This part carries all the left running gear of a small tracked robot. Datum: floor under the robot's middle; x left, y rearward, z up. Its inner face is at x 71 mm.

- Gearmotor inside: shaft at y 145, z 56.5, boss 12 mm; six M3 on a 31 mm circle about y 138.4, z 54.1, one lying 10° below rearward.
- M4 idler axle at y -143.5, z 52, adjustable 1.5 mm rear-up and 7.5 mm front-down along 35°.
- Four M4 arm pivots: z 43.4, y -123.5, -56.5, 10.5, 77.5. From each: a 10 mm buffer at radius 22, to be stopped at 78° and 103° above rearward; an M3 spring anchor 30.5 behind, 37.1 above; a 7 mm axle nut at radius 30, rising through the part's plane to 17° below level.
- M4 screws: battery tray y -12 and 26, z 52; tie rod y -137.5, z 42; deck, from above, x 64.5, y -62 and 98.5, underside z 95. The deck's spare 4 mm holes at x 64.5, y -32.5, 34 and 65 must stay open below.
- Wheel load 38 N, 31.5 mm outboard.
- 500 a year.

Nearly every interface is a hole in one plane, so I cut 2 mm 5052 by laser and anodise it. One bend at the top makes a 17 mm flange under the deck, which also stiffens the long edge. The flange's holes for clinch nuts end under 2 mm from the bend and would pull oval if cut flat, so they are drilled afterwards.

The arms' stops cost nothing extra: each buffer runs in a curved slot 11 mm wide, 0.5 mm clear on each side, whose ends catch it at 78° and 103°. The idler gets a straight slot at 35° with 9 mm of travel.

The lower edge lies at z 35. At full lift the axle nuts would strike it, so a 6 mm radius scallop at each station leaves them at least 1.7 mm on their way up. The tray's holes are 5 mm for M4, to take up the scatter of the bends. The ends are rounded about the idler and the motor.

The model, in build123d:

```python
"""Left side plate."""

import math
from build123d import *

SHEET, BEND_R = 2, 2
CLEAR = {2: 2.3, 2.5: 2.8, 3: 3.4, 4: 4.5}  # clearance holes
M4_CLOSE = 4.2
M4_LOOSE = 5  # takes up the scatter of the bends between side plates and tray
CLINCH_HOLE = 5.4  # M4 self-clinching nut
CORNER_R = 3
DECK_Z = 97
SLIT = 2
DECK_SCREW_X = 64.5
DECK_SCREW_YS = (-62, 98.5)
SPARE_YS = (-32.5, 34, 65)
LINK_T = 3.6
CLEAT_H = 1
WHEEL_D = 39
WHEEL_PITCH = 67
WHEEL_Z = CLEAT_H + LINK_T + WHEEL_D / 2
WHEEL_YS = [WHEEL_PITCH * (k - 1.5) for k in range(4)]
IDLER_Y, IDLER_Z = -143.5, 52
SPROCKET_Y = 145
SPROCKET_Z = 56.5
PLATE_X, PLATE_Z = 71, 35
PLATE_OUT, PLATE_TOP = PLATE_X + SHEET, DECK_Z - SHEET
PLATE_ENDS, PLATE_NOSE_Y, PLATE_NOSE_R, PLATE_NOSE_LEAN, PLATE_TAIL_LEAN = (-139, 142), -146, 15, 28, 23
PLATE_CORNER_R, SCALLOP_R = 4, 6
FLANGE_YS, FLANGE_W = (-100, 112), 17
BACK_OFF, TAKE_UP, TENSION_SLOPE = 1.5, 7.5, 35  # the idler's slot is worth a whole link of the track
TIE_AT = (-137.5, 42)
ARM_L = 30
ARM_DROOP = 40
ARM_SAG, ARM_BUMP = 2, 23  # degrees down and up from where the empty robot rides
LEVER_L, LEVER_ANGLE = 22, 80
SPRING_WIRE = 1.4
SPRING_FITTED = 37
SPRING_RISE = 30  # its leverage grows as the wheel lifts
SPRING_GROOVE_D = 4.8
BUFFER_D = 10
STOP_SLOT_W = 11
SHAFT_OFFSET = 7
MOTOR_PCD = 31
MOTOR_BOSS_D = 12
MOTOR_LEAN = 70  # the motor lies ahead of its shaft, so that it clears the floor by 35 and the track meets a step first
TRAY_SCREW_YS = (-12, 26)
TRAY_SCREW_Z = 52
FROM_FOLD = (Align.CENTER, Align.MIN)


def polar(radius, angle, about=(0, 0)):
    return about[0] + radius * math.cos(math.radians(angle)), about[1] + radius * math.sin(math.radians(angle))


AXLE_AT, LEVER_AT = polar(ARM_L, -ARM_DROOP), polar(LEVER_L, LEVER_ANGLE)
PIVOT_Z = WHEEL_Z - AXLE_AT[1]
PIVOT_YS = [y - AXLE_AT[0] for y in WHEEL_YS]
HOOK_IN = (SPRING_WIRE + SPRING_GROOVE_D) / 2  # from the spring's end to the middle of its post
ANCHOR_AT = polar(SPRING_FITTED - 2 * HOOK_IN, SPRING_RISE, LEVER_AT)
ANCHOR_Z = PIVOT_Z + ANCHOR_AT[1]
MOTOR_Y, MOTOR_Z = polar(-SHAFT_OFFSET, 90 - MOTOR_LEAN, (SPROCKET_Y, SPROCKET_Z))
MOTOR_SCREWS = [polar(MOTOR_PCD / 2, 60 * k - MOTOR_LEAN, (MOTOR_Y, MOTOR_Z)) for k in range(6)]


def setback(angle):
    """From the sharp outer corner of a fold to the start of its radius."""
    return (BEND_R + SHEET) * math.tan(math.radians(angle / 2))


def edge_plane(corner, toward, normal):
    """A sheet's outer face at a fold: the origin on the sharp corner, y toward the flange."""
    return Plane(corner, x_dir=Vector(toward).cross(Vector(normal)), z_dir=normal)


def fold(edge, angle, width):
    """Adds the bend at an edge, and gives the plane of the flange's outer face with y down the flange."""
    back = setback(angle)
    axis = Axis(edge.from_local_coords((0, -back, -BEND_R - SHEET)), -edge.x_dir)
    with BuildSketch(Plane(edge.from_local_coords((0, -back, -SHEET / 2)), x_dir=edge.x_dir, z_dir=edge.y_dir)) as section:
        Rectangle(width, SHEET)
    revolve(section.sketch, axis, angle)
    return Plane(edge.origin, x_dir=edge.x_dir, z_dir=edge.z_dir.rotate(Axis((0, 0, 0), -edge.x_dir), angle))


def flange(width, length, angle=90, radius=CORNER_R):
    """The flat of a plain flange, with its free corners rounded."""
    with BuildSketch() as flat:
        with Locations((0, setback(angle))):
            Rectangle(width, length - setback(angle), align=FROM_FOLD)
        fillet(flat.vertices().group_by(Axis.Y)[-1], radius)
    return flat.sketch


top, shoulder = PLATE_TOP - setback(90), PLATE_TOP - 1
nose, tail, tail_r = (PLATE_NOSE_Y, PLATE_Z + PLATE_NOSE_R), (MOTOR_Y, MOTOR_Z), MOTOR_Z - PLATE_Z
front, rear = polar(PLATE_NOSE_R, 180 - PLATE_NOSE_LEAN, nose), polar(tail_r, PLATE_TAIL_LEAN, tail)
flange_y, flange_l = sum(FLANGE_YS) / 2, FLANGE_YS[1] - FLANGE_YS[0]
stop_lead = math.degrees((STOP_SLOT_W - BUFFER_D) / 2 / LEVER_L)
lifted = polar(ARM_L, ARM_BUMP - ARM_DROOP)
with BuildPart() as plate:
    with BuildSketch(Plane.YZ.offset(PLATE_X)) as web:
        with BuildLine():
            Polyline(rear, (PLATE_ENDS[1], shoulder), (PLATE_ENDS[0], shoulder), front)
            RadiusArc(front, (PLATE_NOSE_Y, PLATE_Z), -PLATE_NOSE_R)
            Line((PLATE_NOSE_Y, PLATE_Z), (MOTOR_Y, PLATE_Z))
            RadiusArc((MOTOR_Y, PLATE_Z), rear, -tail_r)
        make_face()
        fillet(web.vertices().group_by(Axis.Y)[-1], PLATE_CORNER_R)
        with Locations((flange_y, top)):
            Rectangle(flange_l, SHEET * 2, align=FROM_FOLD, mode=Mode.SUBTRACT)
            with Locations((0, 1)), GridLocations(flange_l + SLIT, 0, 2, 1):
                SlotCenterToCenter(3 * SLIT, SLIT, rotation=90, mode=Mode.SUBTRACT)

        # Motor seat and the idler's tensioning slot
        with Locations((SPROCKET_Y, SPROCKET_Z)):
            Circle(MOTOR_BOSS_D / 2 + 0.15, mode=Mode.SUBTRACT)
        with Locations(MOTOR_SCREWS):
            Circle(CLEAR[3] / 2, mode=Mode.SUBTRACT)
        with Locations(polar((BACK_OFF - TAKE_UP) / 2, TENSION_SLOPE, (IDLER_Y, IDLER_Z))):
            SlotCenterToCenter(BACK_OFF + TAKE_UP, M4_CLOSE, rotation=TENSION_SLOPE, mode=Mode.SUBTRACT)
        with Locations(TIE_AT):
            Circle(CLEAR[4] / 2, mode=Mode.SUBTRACT)

        # At each station: pivot, stop slot, spring post, and room for the axle's nut
        for y in PIVOT_YS:
            with Locations((y, PIVOT_Z)):
                Circle(M4_CLOSE / 2, mode=Mode.SUBTRACT)
            with BuildLine(mode=Mode.PRIVATE) as swing:
                CenterArc((y, PIVOT_Z), LEVER_L, LEVER_ANGLE - ARM_SAG + stop_lead, ARM_SAG + ARM_BUMP - 2 * stop_lead)
            SlotArc(swing.wire(), STOP_SLOT_W, mode=Mode.SUBTRACT)
            with Locations((y + ANCHOR_AT[0], ANCHOR_Z)):
                Circle(CLEAR[3] / 2, mode=Mode.SUBTRACT)
            with Locations((y + lifted[0], PLATE_Z)):
                Circle(SCALLOP_R, mode=Mode.SUBTRACT)
        with Locations([(y, TRAY_SCREW_Z) for y in TRAY_SCREW_YS]):
            Circle(M4_LOOSE / 2, mode=Mode.SUBTRACT)
    extrude(amount=SHEET)

    # Top flange under the deck
    with BuildSketch(fold(edge_plane((PLATE_OUT, flange_y, PLATE_TOP), (0, 0, 1), (1, 0, 0)), 90, flange_l)):
        add(flange(flange_l, FLANGE_W))
        with Locations([(y - flange_y, PLATE_OUT - DECK_SCREW_X) for y in DECK_SCREW_YS]):
            Circle(CLINCH_HOLE / 2, mode=Mode.SUBTRACT)
        with Locations([(y - flange_y, PLATE_OUT - DECK_SCREW_X) for y in SPARE_YS]):
            Circle(CLEAR[4] / 2, mode=Mode.SUBTRACT)
    extrude(amount=-SHEET)

result = plate.part
```
